A polished optical ferrule must stay free of dust and touch until the plug is used. The cap comes off and goes back on by hand, many times, whenever the cord is moved. Two million a year. Depths are from the plug's nose face.

- The ferrule is 1.249 mm across and stands 1.8 mm out of the nose. Its last 0.45 mm is chamfered to a 0.7 mm polished face, which nothing may touch.
- Around it is a bore 3.1 mm across at its floor, 3.4 mm deep.
- The ferrule's metal collar, 1.8 mm across at the front, begins 3.15 mm deep.
- Another capped ferrule sits 6.25 mm to the side.
- The cap must not scratch the ferrule, nor fall off in the bag.

LDPE is soft enough not to mark the ferrule and stretches over it again and again. A two-plate injection mould suffices, because the part has no undercut.

The cap grips the ferrule itself. Its blind bore is 1.24 mm near the mouth and narrows inward with its draft, to about 1.17 mm where the chamfer starts, so it wedges on the cylinder behind the polished face. The bore ends 1.0 mm beyond the tip. If the cap is pushed too far, its stem meets the collar after 0.25 mm, which still leaves 0.75 mm. A flared mouth, 1.64 mm across, guides it on.

The stem goes 2.9 mm into the nose and tapers from 3.0 to 2.8 mm, clear of the bore. Outside, a 4.1 mm rim, 1.1 mm thick, gives fingertips an edge to pull on and leaves about 2 mm to the next cap.

CAD program (CadQuery, mm):

```python
"""Dust cap."""

from math import radians, tan
import cadquery as cq

DRAFT = 0.55
SLOPE = tan(radians(DRAFT))
CATCH = 8.6
TIP = CATCH - 10.4
CAP_OUT, CAP_D, CAP_RIM_D, CAP_RIM, CAP_R = 4.1, 2.9, 4.1, 1.1, 0.35
CAP_IN, CAP_BORE, CAP_FLOOR, CAP_LEAD = 2.9, 1.24, TIP - 1.0, 0.6


def turned(outline):
    """The round body of an outline of (x, radius)."""
    return cq.Workplane("XY").polyline(outline).close().revolve(360, (0, 0, 0), (1, 0, 0))


rim = CAP_RIM - CAP_OUT
taper = (CAP_IN - rim) * SLOPE
cap = turned([(-CAP_OUT, 0), (-CAP_OUT, CAP_RIM_D / 2), (rim, CAP_RIM_D / 2), (rim, CAP_D / 2 + taper), (CAP_IN, CAP_D / 2 - taper), (CAP_IN, 0)])

# the outer end of the rim, and the corner where the body meets its shoulder
cap = (
    cap.edges("%CIRCLE")
    .filter(
        lambda e: e.Center().x < -CAP_OUT + 0.01
        or (abs(e.Center().x - rim) < 0.01 and e.radius() < CAP_RIM_D / 2 - 0.01)
    )
    .fillet(CAP_R)
)

grip = CAP_IN - CAP_LEAD  # the plain bore narrows with its draft, and wedges on the ferrule behind the polished tip
cap = cap.cut(
    turned([(CAP_FLOOR, 0), (CAP_FLOOR, CAP_BORE / 2 - (grip - CAP_FLOOR) * SLOPE), (grip, CAP_BORE / 2), (CAP_IN, CAP_BORE / 2 + 0.2), (CAP_IN, 0)])
)

result = cap
```
